An optical encoder in a warm motor needs a wall round its glass disc against dust, and the same part must hold two infrared emitters that shine up through the disc. It stands on a flat metal plate, the datum, with a centring boss 24 mm across and 1.5 high, a 3.2 mm hole 2.5 deep at radius 17, and posts that leave a circle of 50 mm free; a circuit board lies 15 mm up. The turning disc is 39 mm across with its underside 12 mm up, on a hub 22 mm across, and each emitter, at radius 17.5 on opposite sides and 90 degrees from the hole, has a 5.4 mm collar 0.5 thick, a 4.7 mm can, 4.6 mm from collar to lens and leads that leave downward through gutters in the plate. Yearly need: 20,000.

Wall, floor and emitter holders come out of one mould as a single piece. PBT with 30 % glass keeps its shape in the heat, and black stops stray light.

The ring is 48 mm outside, with a wall that draft thins from 1.3 mm at the foot to 1 mm at the top, which leaves 3.3 mm round the disc. It is 14.6 mm high and stops 0.4 mm short of the board, so it never lifts the board off its own seats.

Each emitter goes in from below, up to its collar, into a hollow pillar. It slides in freely, so adhesive keeps it from dropping out. The collar's underside lies 6.5 mm up, which puts the lens at 11.1 mm, 0.9 under the disc. The pillars end at 10 mm and stay more than 2 mm clear of the hub. Pins in the mould's lower half form the pockets, tapered for release.

The 24.3 mm hole centres the ring on the boss. A 3 mm peg, 2 mm long, sets its angle, and adhesive holds it.

The part in CadQuery (millimetres):

```python
"""Dust ring."""

import cadquery as cq

BRACKET_END = 124
BOARD_AT = 142
CARRIER_T = 3
CARRIER_BOSS = (24, 1.5)
POST_H = BOARD_AT - BRACKET_END
TRACK_R = 17.5  # the code track, as the read heads want it
HEAD_ANGLES = (0, 180)  # from -y: two opposite heads, whose mean is free of the disc's run-out and the shaft's side play
PEG = (17, 3, 2)  # clocks the dust ring: radius, diameter, length
DUST_D = 48
DUST_WALL = 1.3
DUST_H = POST_H - CARRIER_T - 0.4  # stops short of the board
EMITTER = (5.4, 4.7, 4.6)  # TO-46: collar, can, height over the lens
EMITTER_AT = 6.5  # its collar, above the dust ring's foot


def half_section(corners):
    """What is revolved about z, through corners (diameter, z)."""
    return cq.Workplane("XZ").polyline([(d / 2, z) for d, z in corners]).close()


def emitter_pocket():
    """An emitter goes in from below, up to its collar."""
    collar, can, _ = EMITTER
    pocket = cq.Workplane(obj=cq.Solid.makeCone(collar / 2 + 0.3, collar / 2 + 0.1, EMITTER_AT + 0.5, cq.Vector(0, -TRACK_R, 0)))
    return pocket.union(
        cq.Workplane(obj=cq.Solid.makeCone(can / 2 + 0.06, can / 2 + 0.02, 3, cq.Vector(0, -TRACK_R, EMITTER_AT + 0.5)))
    )


inside, hole = DUST_D - 2 * DUST_WALL, CARRIER_BOSS[0] + 0.3
ring = (
    half_section([(hole, DUST_WALL), (hole + 0.1, 0.6), (hole + 1.3, 0), (DUST_D, 0), (DUST_D - 0.3, DUST_H), (inside + 0.3, DUST_H), (inside, DUST_WALL)])
    .revolve(360, (0, 0), (0, 1))
    .edges()
    .filter(lambda e: e.geomType() == "CIRCLE" and abs(e.radius() - inside / 2) < 0.01)
    .fillet(0.6)
)

boss = cq.Workplane(obj=cq.Solid.makeCone(EMITTER[0] / 2 + 1.4, EMITTER[0] / 2 + 1, EMITTER_AT + 3.5, cq.Vector(0, -TRACK_R, 0)))
for angle in HEAD_ANGLES:
    ring = ring.union(boss.rotate((0, 0, 0), (0, 0, 1), angle))
    ring = ring.cut(emitter_pocket().rotate((0, 0, 0), (0, 0, 1), angle))

peg = cq.Workplane("XY").center(PEG[0], 0).circle(PEG[1] / 2).extrude(-PEG[2], taper=3)

result = ring.union(peg)
```
